Our camera track comes in sections that crews couple by hand, outdoors, in mud and rain. Please design the piece that lines up two rail heads at a joint.

Each rail head is a tube with a 28 mm bore. Taking the joint face as datum, an M3 set screw comes through the wall of one rail 18 mm from the joint, to keep your part in that rail when the track is taken apart. The other rail slides on and off every working day. Toggle latches elsewhere pull the sections together, and ties support both rails to within 10 mm of the joint. Your part therefore aligns and carries only a passing wheel, 510 N at worst. The step between the heads must stay under 0.5 mm. We need 80 a year.

The part is a locating pin, not a beam, because the ties support the rails almost up to the joint. A plain solid bar does the job.

Diameter is 27.6 mm. That leaves 0.4 mm in the 28 mm bore, so the rail still slides on with some dirt in it, and the heads can be offset by 0.4 mm at most. A closer fit would leave less room for grit.

Length is 70 mm, or 35 mm in each rail. The set screw at 18 mm then bears near the middle of the fixed half. Both ends have 1.5 mm chamfers to find the bore when a crew offers up a long section by hand.

Shear is negligible: 510 N over 598 mm² is under 1 MPa. Corrosion decides the material, since a rusted pin could seize in the rail. Stainless steel 303 turns freely and is parted off from bar.

The model, in CadQuery:

```python
"""Rail spigot."""

import cadquery as cq

RAIL_BORE = 28
SPIGOT_L = 70


def make_rail_spigot():
    r = RAIL_BORE / 2 - 0.2
    return cq.Workplane("XY").circle(r).extrude(SPIGOT_L / 2, both=True).faces("|Z").edges().chamfer(1.5)


result = make_rail_spigot()
```
